- Carries two wire-guiding blades and the spring of a shoe between them, at the front of a winding head.
- Datum: the flat face of the carrier behind it, on the spindle's axis. Forward is positive.
- A 13 mm collar turns on the axis and stands 1 mm out of that face.
- One blade sits above the axis, one below. Their 8 mm wide heels start 9 mm forward and together span 55 mm in height. Each has a tongue 5 mm wide, 6 to 20 mm off the axis, reaching back to 3.8 mm.
- 2.2 mm screws from the carrier enter the tongues 12.25 mm above and below the axis.
- Cross screws: M2 through the upper blade, 9 forward and 9 up; M3 through the lower, 7 forward and 16 down.
- The spring is 7 mm outside, seats 3.8 mm forward and pushes 5 N.
- The shoe's back is 11.4 mm wide and 35 mm high and slides back to 12 mm forward; nothing of the holder may stand in its way.
- A nozzle circles outside 50 mm radius.
- 20 a year.

This piece is mostly pockets that locate other pieces, so it is printed in PETG with its flat back on the bed.

A 9 mm plate, 15 x 58 mm, backs the full height of the blade heels. Its corners stay within about 30 mm of the axis, far inside the nozzle's circle.

Each tongue gets a pocket with 0.15 mm of play on every side. The screws from behind pull the blades back and clamp the holder between them and the carrier, so it needs no other screws to the carrier. Cheeks, 17 mm wide overall, run on to 12 mm forward and hold the heels in an 8.4 mm channel. The cross screws pass through this wider part.

On the axis, a 14 mm recess 1.8 mm deep clears the turning collar. The 7.6 mm spring pocket starts at 3.8 mm, so 2 mm of floor remains between them to take the 5 N.

CAD program (FreeCAD, mm):

```python
"""Nose holder."""

import FreeCAD as App
import Part
from FreeCAD import Vector

CLEAR = {2: 2.4, 3: 3.4, 4: 4.5, 5: 5.5, 8: 9}  # clearance holes by thread
COLLAR_D = 13
NOSE_HOLDER_T, NOSE_HOLDER_W, NOSE_HOLDER_H, CHEEK_W, CHEEK_L = 9, 15, 58, 17, 12  # the nose's sizes count from the holder's back
BLADE_SCREWS = (12.25, -12.25)
NOSE_POCKET = 3.8
NOSE_PINS = [(2, 9, 9), (3, 7, -16)]  # thread, forward, above the axis
TONGUE_W, TONGUE_Z = 5, (6, 20)
BLADE_W = 8
SHOE_ROWS = [(21, 11.4, 35), (23, 11.2, 34.5), (26, 8.2, 30), (29, 5.4, 22), (31, 4.8, 16), (33, 4.8, 11.4)]  # the shoe's sections: forward, width, height
SHOE_POCKET = 2
NOSE_SPRING = dict(wire=0.5, outer=7, active_coils=9, free_length=30, fitted_length=round(SHOE_ROWS[0][0] + SHOE_POCKET - NOSE_POCKET, 1))
RIGHT = Vector(1, 0, 0)
BACK = Vector(0, 1, 0)
SIDES = (-1, 1)


def block(xs, ys, zs):
    spans = (xs, ys, zs)
    return Part.makeBox(*(abs(b - a) for a, b in spans), Vector(*(min(span) for span in spans)))


def about(width, middle=0):
    return middle - width / 2, middle + width / 2


def bore(shape, diameter, length, start=(0, 0, 0), way=RIGHT):
    return shape.cut(Part.makeCylinder(diameter / 2, length, Vector(*start), way))


cheek = [(0, -23), (CHEEK_L, -23), (CHEEK_L, -11), (4, -11), (4, -9), (CHEEK_L, -7), (CHEEK_L, 14), (0, 14)]
side = Part.makePolygon([Vector(x, -CHEEK_W / 2, z) for x, z in cheek + cheek[:1]])
holder = Part.Face(side).extrude(BACK * CHEEK_W)
corners = [e for e in holder.Edges if e.CenterOfMass.x > CHEEK_L - 0.01 and e.BoundBox.YLength > 1]
holder = holder.makeFillet(2.5, corners)
holder = holder.cut(block((NOSE_HOLDER_T, CHEEK_L), about(BLADE_W + 0.4), about(NOSE_HOLDER_H)))

plate = block((0, NOSE_HOLDER_T), about(NOSE_HOLDER_W), about(NOSE_HOLDER_H))
plate = plate.makeFillet(3.5, [e for e in plate.Edges if e.BoundBox.XLength > 1])
holder = holder.fuse(plate).removeSplitter()

holder = bore(holder, NOSE_SPRING["outer"] + 0.6, NOSE_HOLDER_T, (NOSE_POCKET, 0, 0))
holder = bore(holder, COLLAR_D + 1, 1.8)  # clear of the collar
for s in SIDES:
    holder = holder.cut(block((NOSE_POCKET - 0.2, NOSE_HOLDER_T), about(TONGUE_W + 0.3), (s * (TONGUE_Z[0] - 0.15), s * (TONGUE_Z[1] + 0.15))))
for thread, x, z in NOSE_PINS:
    holder = bore(holder, CLEAR[thread], CHEEK_W, (x, -CHEEK_W / 2, z), BACK)
for z in BLADE_SCREWS:
    holder = bore(holder, CLEAR[2], NOSE_POCKET, (0, 0, z))

result = holder.removeSplitter()
Part.show(result)
```
